A 2 kg servo rotor has to be balanced to 5 g mm in each of two planes, for 5000 rpm. Nothing may be drilled out of its core or magnets, so give it a sacrificial piece for each end: 12,000 a year.

The pieces sit on the shaft's knurled seat, 32.05 mm across, right against the 40 mm long core. They turn with the shaft and must never work loose. The front one also backs onto a shaft collar 38 mm across. From the core's end to the nearest fixed part there is 6 mm. The magnets' undersides lie 33 mm from the axis, and their ends must not be loaded when the piece is pressed on. Stray flux at the magnets' ends costs torque, so don't give it a path.

Steel would draw flux from the magnets' ends, and aluminium gives little mass per hole. Brass C260 is non-magnetic, heavy and drills cleanly.

At 64 mm across, the ring ends 1 mm inside the magnets' undersides, so pressing it home loads only the core. It is 4 mm thick, which leaves 2 mm to the nearest fixed part. A hole 5 mm across at radius 27, drilled 3 deep to the tip of an ordinary 118° drill, removes 0.33 g, or 9 g mm. A few holes, some shallower, therefore reach the 5 g mm limit, and 1 mm of metal stays under each. The depth must be set at the tip: 3 mm at full width would send the point 0.5 mm into the core.

The ring is blanked from sheet, then bored to 32 H7, because a punched edge alone would not centre it well enough. The bore grips the seat by 0.025 to 0.05 mm and the knurl stops it turning. One end of the bore has a 0.5 mm chamfer to start it on the shaft. The holes themselves differ from rotor to rotor.

The model, in FreeCAD:

```python
"""Balancing ring. Without the balancing holes, which differ from rotor to rotor"""

import FreeCAD as App
import Part
from FreeCAD import Vector

LEAD_IN = 0.5
ROTOR_BORE = 32
RING_D, RING_T = 64, 4  # brass, drilled when the rotor is balanced: a hole 5 across and 3 deep to the drill's tip at radius 27 takes off 9 g mm


def make_ring(outside, bore, height):
    ring = Part.makeCylinder(outside / 2, height)
    return ring.cut(Part.makeCylinder(bore / 2, height + 2, Vector(0, 0, -1)))


ring = make_ring(RING_D, ROTOR_BORE, RING_T)
bore_edges = [
    e for e in ring.Edges
    if isinstance(e.Curve, Part.Circle)
    and abs(e.Curve.Radius - ROTOR_BORE / 2) < 1e-6
    and abs(e.Curve.Center.z) < 1e-6
]
ring = ring.makeChamfer(LEAD_IN, bore_edges)

result = ring
Part.show(result)
```
